The idler gear of a pump turns on this fixed pin. Take the head's running face as datum.

Behind the face the head has a blind 20 mm H7 bore, 24 mm deep, and the pin must never turn or creep in it. In front, the rotor's disc passes 17.15 mm away. The idler runs in that space on a carbon bush, 15 mm long, whose bore is 20 mm once pressed in. It wants 0.07 mm of running play.

Pressure pushes the idler sideways with up to 1.1 kN at 10 bar, centred 8.6 mm in front of the face. The push reverses when the pump does, always at right angles to the line toward the head's crescent. Idler speed is 1,580 rpm. The pumped liquid, possibly corrosive, is the only lubricant; it enters the bore through a 3 mm hole 6 mm behind the face. Quantity: 600 a year.

A carbon bush wants a hard, smooth, rustproof partner, so the pin is 316 bar, turned and ground, with hard chrome on the journal. I grind the journal to 19.85 mm; 0.04 mm of chrome all round brings it to 19.93, which leaves the 0.07 mm of play.

The seat is ground to r6, 20.028 to 20.041 mm, which leaves 0.007 to 0.041 mm of press in the H7 bore. The program draws it at 20.025 mm, about the mean press in a bore of exactly 20 mm. At 40 mm long, the pin fills the bore and projects 16 mm, 1.15 mm short of the rotor. Bending at the face is 1,100 N x 8.6 mm / 768 mm³ = 12 MPa.

For lubrication, a groove round the seat meets the feed hole, 22 mm from the free end. A flat 0.8 mm deep runs the full length and carries liquid to the bush. Fitted facing the crescent, it lies 90° from the load in both directions. It also lets air out of the blind bore during pressing.

The part in CadQuery (millimetres):

```python
"""Idler pin, along z from its free end; the head's running face is at z = 16. The journal is drawn without its chrome."""

import cadquery as cq

PIN_D, PIN_L, PIN_SEAT, PRESS = 20, 40, 24, 0.025  # PRESS is about the mean interference of H7/r6
OIL_DEEP = 0.8
OIL_NECK = 17.6
OIL_GROOVE_R = 2.5
BUSH_PLAY = 0.07
CHROME = 0.04
PIN_JOURNAL = PIN_D - BUSH_PLAY - 2 * CHROME
RECESS_DEEP = 12

PIN = [
    (PIN_JOURNAL - 2, 0),
    (PIN_JOURNAL, 1),
    (PIN_JOURNAL, PIN_L - PIN_SEAT),
    (PIN_D + PRESS, PIN_L - PIN_SEAT),
    (PIN_D + PRESS, PIN_L - 1),
    (PIN_D + PRESS - 2, PIN_L),
]
OIL_GROOVE_Z = PIN_L - PIN_SEAT + RECESS_DEEP / 2

pin = (
    cq.Workplane("XZ")
    .polyline([(0, 0)] + [(d / 2, z) for d, z in PIN] + [(0, PIN_L)])
    .close()
    .revolve(360, (0, 0, 0), (0, 1, 0))
)

oil_groove = (
    cq.Workplane("XZ")
    .moveTo(OIL_NECK / 2 + OIL_GROOVE_R, OIL_GROOVE_Z)
    .circle(OIL_GROOVE_R)
    .revolve(360, (0, 0, 0), (0, 1, 0))
)

oil_flat = (
    cq.Workplane("XY")
    .box(2 * PIN_D, PIN_D, PIN_L, centered=(True, False, False))
    .translate((0, PIN_D / 2 - OIL_DEEP, 0))
)

result = pin.cut(oil_groove).cut(oil_flat)
```
